Your part is the driven gear of a small rotor drive, 400,000 a year. Zero is the lower face of the bush above it, on the rotor axis.

The nylon pinion has 9 teeth, module 0.3, 20 degrees, profile shift +0.35. It spans -3.6 to -0.4 mm, with its axis 10.95 mm away. The steel rotor shaft offers a knurled seat of 2.2 mm from -4.8 to -0.8 mm, with a 3.2 mm head below it. The rotor floats 0.2 mm up and 0.4 mm down; when it lifts, your gear runs against the bronze bush (3.5 mm outside) with 0.6 N.

The housing leaves a radius of 11.1 mm. Expect 5,900 rpm, 7 N mm at peak, no lubrication after assembly, and a craft in which every gram counts.

Pinion and centre distance fix the count: 2 x 10.95 / 0.3 - 9 = 64 teeth, with a shift of -0.35 to match. I thin the teeth for 0.08 mm of backlash, since moulded teeth that bind would waste the motor's power.

Acetal runs dry against nylon and bronze with little friction, and small teeth mould well in it. The load is light: 7 / 9.6 = 0.73 N at the pitch circle.

The teeth are 2 mm wide, from -3.2 to -1.2 mm. The pinion covers them over their full width at both ends of the float.

To save mass, the body is a 0.9 mm web with six 4 mm holes, between a thin rim and the hub. The web lies at mid-width, so the rim shrinks evenly.

The hub is 4.6 mm long for a firm hold on the knurl, with 0.06 mm of press. Its upper end stands above the teeth and is the only face that meets the bush.

CAD program (CadQuery, mm):

```python
"""Main gear. Zero is on the rotor axis, 6.4 mm above the brief's zero: the bush's lower face is at z = -6.4."""

import math
import cadquery as cq

WALL = 0.9
PRESS = 0.06
LEAD_IN = 0.3
MODULE = 0.3
GEAR_TEETH = 64
SHIFT = 0.35
BACKLASH = 0.08
GEAR_FOOT, GEAR_W, GEAR_RIM_D, GEAR_HUB_D, GEAR_HUB = -9.6, 2, 16.4, 4.2, (-11.2, -6.6)
GEAR_HOLES, GEAR_HOLE_D, GEAR_HOLE_R = 6, 4, 5.2
SHAFT_SEAT_D = 2.2


def on_arm(angle, u, v=0):
    """x and y of a point that lies u out from the axis at that angle, and v to the left of that line."""
    c, s = math.cos(math.radians(angle)), math.sin(math.radians(angle))
    return u * c - v * s, u * s + v * c


def turned(points):
    """A solid of revolution about z, from the corners of its half section (radius, height)."""
    return cq.Workplane("XZ").polyline(points).close().revolve(360, (0, 0, 0), (0, 1, 0))


def gear_outline(teeth, shift, backlash=0):
    """Involute teeth of 20 degrees, with one tooth on -x."""
    pressure = math.radians(20)
    pitch = MODULE * teeth / 2
    base, root, tip = pitch * math.cos(pressure), pitch + MODULE * (shift - 1.25), pitch + MODULE * (shift + 1)
    involute = lambda r: math.tan(math.acos(base / r)) - math.acos(base / r)
    thick = MODULE * (math.pi / 2 + 2 * shift * math.tan(pressure)) - backlash
    half = lambda r: math.degrees(thick / (2 * pitch) + involute(pitch) - involute(r))
    flank = 0.6 * root + 0.4 * tip
    outline = cq.Workplane("XY", origin=(0, 0, GEAR_FOOT))
    for k in range(teeth):
        middle = 180 + 360 * k / teeth
        foot_point = on_arm(middle - half(root), root)
        outline = outline.lineTo(*foot_point) if k else outline.moveTo(*foot_point)
        outline = (
            outline
            .threePointArc(on_arm(middle - half(flank), flank), on_arm(middle - half(tip), tip))
            .lineTo(*on_arm(middle + half(tip), tip))
            .threePointArc(on_arm(middle + half(flank), flank), on_arm(middle + half(root), root))
        )
    return outline.close()


(foot, top), hub, bore = GEAR_HUB, GEAR_HUB_D / 2, (SHAFT_SEAT_D - PRESS) / 2
web = GEAR_FOOT + (GEAR_W - WALL) / 2
rim = GEAR_RIM_D / 2
low, high = GEAR_FOOT - 1, GEAR_FOOT + GEAR_W + 1
mouth = rim + (web - low) * math.tan(math.radians(5))

holes = (
    cq.Workplane("XY", origin=(0, 0, web))
    .polarArray(GEAR_HOLE_R, 0, 360, GEAR_HOLES)
    .circle(GEAR_HOLE_D / 2)
    .extrude(WALL)
)

result = (
    gear_outline(GEAR_TEETH, -SHIFT, BACKLASH)
    .extrude(GEAR_W)
    .cut(turned([(0, low), (mouth, low), (rim, web), (0, web)]))
    .cut(turned([(0, web + WALL), (rim, web + WALL), (mouth, high), (0, high)]))
    .union(turned([(0, foot), (hub - 0.05, foot), (hub, web + WALL / 2), (hub - 0.1, top), (0, top)]))
    .cut(turned([(0, foot), (bore + 0.2, foot), (bore, foot + LEAD_IN), (bore, top), (0, top)]))
    .cut(holes)
)
```
